A servo in a robot leg has to be held by its case and fixed to the next sheet of the structure. All positions count from its output axis. The case is 20 mm wide, 39 mm between its two mounting faces, and ends 30 mm from the axis. One face has M2 threads 20 mm out and 7 mm to each side, and one 27 mm out on the centreline. The other has four on a 15 mm square centred 20 mm out.

Discs of 20 mm diameter turn on the axis, 3.2 mm above each face, and carry a swinging fork that is 50.4 mm wide inside. The next sheet lies 37.5 mm out, with four M3 holes at 45° on a 14 mm circle, and a 2 mm pin and a 2.1 mm hole on that circle, in line across the case's width. Seen from the axis, with the face that has the centreline thread up, the pin is on the right. In half the places its screws arrive from outside, stand 6 mm beyond that sheet, and can't be reached from within. Stall torque is 1.62 N m; 2,000 are needed a year, for dry rooms.

A U over both mounting faces shares the torque between two arms. With seven M2 screws loaded equally, each takes 1620 / (3 × 7 + 4 × 10.6) = 26 N.

It is 2 mm 5052-H32, laser cut and bent twice. The inside width is 39.3 mm, so the case slides in and the screws draw the last 0.3 mm together. Outside it measures 43.3 mm, which leaves at least 3.4 mm to the fork on each side for low screw heads.

The back's inner face lies 5.5 mm behind the case, enough for 4 mm of screw end. Its four holes are 4.2 mm, for clinch nuts where nobody can hold a nut. A seat for a dowel and a 2.1 mm hole are finished in a jig after bending.

The arms stop 10 mm from the axis, at the discs' rims. One ends round. The other keeps nearly square corners, because its outer holes lie 7.5 mm off centre in a 20 mm arm. Both have an 8 mm bore.

CAD program (CadQuery, mm):

```python
"""Holder. Grips a hip or knee servo. The back's outer face lies on z = 0, and the servo's output axis runs along x at z = 37.5.
The round arm (+x) lies on the face with a thread on its centreline, the square arm on the other."""

import cadquery as cq

SERVO_H = 39
MOUNT_SQUARE = 15
GROUP_BORE, GROUP_CIRCLE = 8, 14
CASE_HOLE = 2.4
DOWEL_SEAT = 1.98
DOWEL_HOLE = 2.1
HOLDER_DOWEL = (0, GROUP_CIRCLE / 2)
CLINCH_HOLE = 4.2
SHEET, BRACKET_W = 2, 20
CASE_PLAY = 0.3  # the case lies on one arm; the other is shown before its screws spring it in
HOLDER_SPAN, HOLDER_REACH = SERVO_H + CASE_PLAY + 2 * SHEET, 17.5
HOLDER_CORNER = 1
LEAD_IN = 0.3


def bolt_group(body, hole, dowel):
    """Cuts a sheet on z = 0 that is bolted to another: four holes, its dowel's seat, and opposite that the hole for the other's dowel."""
    screws = cq.Workplane("XY").polarArray(GROUP_CIRCLE / 2, 45, 360, 4).circle(hole / 2).extrude(SHEET)
    body = body.cut(screws)
    below = cq.Workplane(cq.Plane(origin=(0, 0, 0), xDir=(-1, 0, 0), normal=(0, 0, -1)))
    for way, d in ((1, DOWEL_SEAT), (-1, DOWEL_HOLE)):
        body = (
            body.copyWorkplane(below)
            .pushPoints([(-way * dowel[0], way * dowel[1])])
            .cskHole(d, d + 2 * LEAD_IN, 90)
        )
    return body


def u_bracket(span, width, height, thickness):
    """A bent U that stands on z = 0."""
    inside = (
        cq.Workplane("XY", origin=(0, 0, thickness))
        .box(span - 2 * thickness, 2 * width, height, centered=(True, True, False))
        .edges("|Y and <Z")
        .fillet(thickness)
    )
    return (
        cq.Workplane("XY")
        .box(span, width, height, centered=(True, True, False))
        .edges("|Y and <Z")
        .fillet(2 * thickness)
        .cut(inside)
    )


height = HOLDER_REACH + BRACKET_W / 2
round_arm = cq.Workplane("YZ").slot2D(2 * height, BRACKET_W, 90).extrude(HOLDER_SPAN)
square_arm = (
    cq.Workplane("YZ")
    .rect(BRACKET_W, 2 * height)
    .extrude(-HOLDER_SPAN)
    .edges("|X")
    .fillet(HOLDER_CORNER)
)
outline = round_arm.union(square_arm)

arm_centre = (0, 0, HOLDER_REACH)
round_arm_holes = (
    cq.Workplane("YZ", origin=arm_centre)
    .circle(GROUP_BORE / 2)
    .polarArray(GROUP_CIRCLE / 2, 0, 360, 4)
    .circle(CASE_HOLE / 2)
    .extrude(HOLDER_SPAN)
)
square_arm_holes = (
    cq.Workplane("YZ", origin=arm_centre)
    .circle(GROUP_BORE / 2)
    .rarray(MOUNT_SQUARE, MOUNT_SQUARE, 2, 2)
    .circle(CASE_HOLE / 2)
    .extrude(-HOLDER_SPAN)
)

holder = (
    u_bracket(HOLDER_SPAN, BRACKET_W, height, SHEET)
    .intersect(outline)
    .cut(round_arm_holes)
    .cut(square_arm_holes)
)
holder = bolt_group(holder, CLINCH_HOLE, HOLDER_DOWEL)  # at the hips its holes take clinch nuts

result = holder
```
